Between a wrist housing and its plastic cap, wiping water must be kept out (IP54), though the cap comes off for service and is held by only four small screws. The housing's rim is a tube, 70 mm outside and 63 inside, cut at 25° to square; the cap's rim lies parallel to the cut at 1.35 mm and covers it from 33.1 to 35.6 mm from the tube's axis. 600 seals a year are needed.

Four M2.5 screws can't press a solid rubber ring evenly round a moulded rim, so I take closed-cell EPDM foam. At 2 mm thick it is squeezed by a third in the 1.35 mm gap, which takes up the unevenness of both rims with little force.

A round tube cut at 25° shows an ellipse, so the ring is one too: 77.7 × 70.4 mm outside and about 70 × 63.4 inside. That keeps it 0.2 mm back from the housing's bore and lets it stand 0.2 mm past the outside, still under the cap's rim. It is flat and has no holes, so it is die-cut from self-adhesive sheet. The sticky side goes on the housing, and the gasket stays there when the cap is lifted.

The model, in CadQuery:

```python
"""Small gasket."""

import math
import cadquery as cq

GASKET_T = 2  # closed-cell foam, squeezed by a third


class Small:
    d = 70
    r = d / 2
    slant = 25
    room_d = 63


SMALL = Small()


def gasket_axes(j):
    """Half axes of the gasket's outer and inner ellipse."""
    return [(r / math.cos(math.radians(j.slant)), r) for r in (j.r + 0.2, j.room_d / 2 + 0.2)]


j = SMALL

outer, inner = gasket_axes(j)
result = cq.Workplane("XY").ellipse(*outer).ellipse(*inner).extrude(GASKET_T)
```
